Base of a vacuum pump, carrying pump, covers and electrics. Datum: underside z = 0, centreline x = 0, rear end face y = 0.
- Rubber mounts above and feet below share M6 studs at x ±60, y 33.5 and 288.5.
- End faces 323 mm apart, each taking two M5 cover screws at x ±39, z 13.
- Transport bolts, 11.5 mm heads ending in 2.5 mm cones: through the rear end at x ±87, z 30, and through both sides at y 292.5, z 30. Up to 1 kN each, sideways. Locked, they reach x ±112.5 and y −2; withdrawn, 7 mm less.
- Electrical panel against x = −110.5: M3 screws at y 72.5 and 267.5, z 9 and 17.5. Its units reach inward between y 89 and 260.
- Power supply: M3 at x 65, y 129.5 and 217.5. Earth stud: M4 at x 25, y 218.5.
- Covers leave 225 mm of width.
- Air passes the rear end to a vent in the cover, x ±32.5, z 17 to 37.
- Cables are tied to the floor at x −30, y 143.5 and 188.5, and at x −8, y 301.5.

Everything here is a flat face with holes, so one laser-cut sheet with bent-up walls does it, with no welding.

I use 3 mm S355. A transport bolt bears on about 2.5 mm of the wall's thickness: 1,000 / (11.5 × 2.5) = 35 MPa. The bolts load the walls along their own plane, where sheet is stiff. Their holes are 12 mm, in walls 42 mm high.

Each foot sits directly under its mount on the same stud, so the pump's weight passes straight through the sheet and does not bend the floor.

The left wall is two short pieces, with 180 mm left open between them for the units behind the panel. The front wall is only 22 mm high and 120 wide, enough for its two screws. The rear wall has a notch 58 mm wide, open from z 17 up, for the vent's air. M5 clinch nuts go into 6.4 mm holes in both ends, because 3 mm of sheet is thin for an M5 thread. The M3 screws are tapped directly. Bending pulls nearby holes oval, and the clinch nuts' holes end 3.8 mm above the bend, the panel's lower M3 holes only 1.5 mm. Leave these out of the laser cut and drill them after bending, at 6.4 and 2.5 mm. Pairs of small slots in the floor take cable ties.

The model, in FreeCAD:

```python
"""Tray. The rear end face lies at y = -3.5 here, so each y is 3.5 less than in the brief."""

import math
import FreeCAD as App
import Part
from FreeCAD import Vector

JOINT_Y = 300
WALL = 3.5
REAR_SKIRT = 310
FRONT_SKIRT = 26
COWL_SCREW_X = 39
COWL_SCREW_Z = 23
TRAY_Z = 10
TRAY_T = 3
TRAY_X = 110.5
TRAY_H = 42
BRACKET_T = 3
TRAY_Y = (JOINT_Y - REAR_SKIRT + WALL + BRACKET_T, JOINT_Y + FRONT_SKIRT - WALL - BRACKET_T)
MOUNT_X = 60
MOUNT_Y = (30, 285)
LOCK_X = 87
LOCK_Y = 289
LOCK_Z = 40
LOCK_SEAT = 12
PANEL_Y = (62, 274)
PANEL_SCREWS = [(y, z) for y in (69, 264) for z in (19, 27.5)]
SUPPLY_AT = (65, 170)
SUPPLY_EARS = 44
TIES = ((-30, 140), (-30, 185), (-8, 298))
TRAY_EARTH = (25, 215)
MOUNTS = [(x, y) for y in MOUNT_Y for x in (-MOUNT_X, MOUNT_X)]
SUPPLY_SCREWS = [(SUPPLY_AT[0], SUPPLY_AT[1] + side * SUPPLY_EARS) for side in (-1, 1)]


def pegs(d, places, way=Vector(0, 0, 1)):
    """Round holes, d across, through the sheet from places along way."""
    return [Part.makeCylinder(d / 2, TRAY_T, Vector(*place), way) for place in places]


def oblong(x0, x1, y0, y1, r):
    """A block as thick as the sheet, with its upright edges rounded."""
    block = Part.makeBox(x1 - x0, y1 - y0, TRAY_T, Vector(x0, y0, 0))
    return block.makeFillet(r, [e for e in block.Edges if e.BoundBox.ZLength > TRAY_T / 2])


def wall(place, x0, x1, high, t, r=4):
    """A wall with its bend, outer face on y = 0 of place, top corners rounded."""
    s = math.sqrt(0.5)

    def at(y, z):
        return Vector(x0, y, z)

    def bend(radius):
        return Part.Arc(at(-2 * t, 2 * t - radius),
                        at(-2 * t + radius * s, 2 * t - radius * s),
                        at(-2 * t + radius, 2 * t)).toShape()

    upright = Part.makePolygon([at(0, 2 * t), at(0, high), at(-t, high), at(-t, 2 * t)])
    foot = Part.makeLine(at(-2 * t, t), at(-2 * t, 0))
    profile = Part.Wire([bend(2 * t), *upright.Edges, bend(t), foot])
    sheet = Part.Face(profile).extrude(Vector(x1 - x0, 0, 0))
    corners = [e for e in sheet.Edges if e.CenterOfMass.z > high - 0.01 and e.Length < 2 * t]
    return sheet.makeFillet(r, corners).transformed(place.toMatrix())


def turn(x, y, angle):
    return App.Placement(Vector(x, y, 0), App.Rotation(Vector(0, 0, 1), angle))


t, (y0, y1), lock = TRAY_T, TRAY_Y, LOCK_Z - TRAY_Z
left, right = turn(-TRAY_X, 0, 90), turn(TRAY_X, 0, -90)

base = Part.makeBox(2 * (TRAY_X - 2 * t), y1 - y0 - 4 * t, t, Vector(2 * t - TRAY_X, y0 + 2 * t, 0))
walls = [
    wall(turn(0, y0, 180), -101, 101, TRAY_H, t),
    wall(turn(0, y1, 0), -60, 60, 22, t),
    wall(right, -305, -10, TRAY_H, t),
    wall(left, 10, PANEL_Y[0] + 16, TRAY_H, t),
    wall(left, PANEL_Y[1] - 16, 305, TRAY_H, t),
]
tray = base.multiFuse(walls).removeSplitter()

# Base
holes = [oblong(x + side * 4.5 - 1.5, x + side * 4.5 + 1.5, y - 3, y + 3, 1) for x, y in TIES for side in (-1, 1)]
holes += pegs(7, MOUNTS)
holes += pegs(4.3, [TRAY_EARTH])
holes += pegs(3, SUPPLY_SCREWS)

# Walls
notch = App.Placement(Vector(0, y0 + t, 0), App.Rotation(Vector(1, 0, 0), 90))
holes.append(oblong(-29, 29, 17, 60, 4).transformed(notch.toMatrix()))
holes += pegs(LOCK_SEAT, [(-LOCK_X, y0, lock), (LOCK_X, y0, lock)], Vector(0, 1, 0))
holes += pegs(LOCK_SEAT, [(TRAY_X, LOCK_Y, lock)], Vector(-1, 0, 0))
holes += pegs(LOCK_SEAT, [(-TRAY_X, LOCK_Y, lock)], Vector(1, 0, 0))
holes += pegs(3, [(-TRAY_X, y, z - TRAY_Z) for y, z in PANEL_SCREWS], Vector(1, 0, 0))

CLINCH_D = 6.4
for y, way in zip(TRAY_Y, (1, -1)):
    holes += pegs(CLINCH_D, [(x, y, COWL_SCREW_Z - TRAY_Z) for x in (-COWL_SCREW_X, COWL_SCREW_X)], Vector(0, way, 0))

result = tray.cut(holes)
Part.show(result)
```
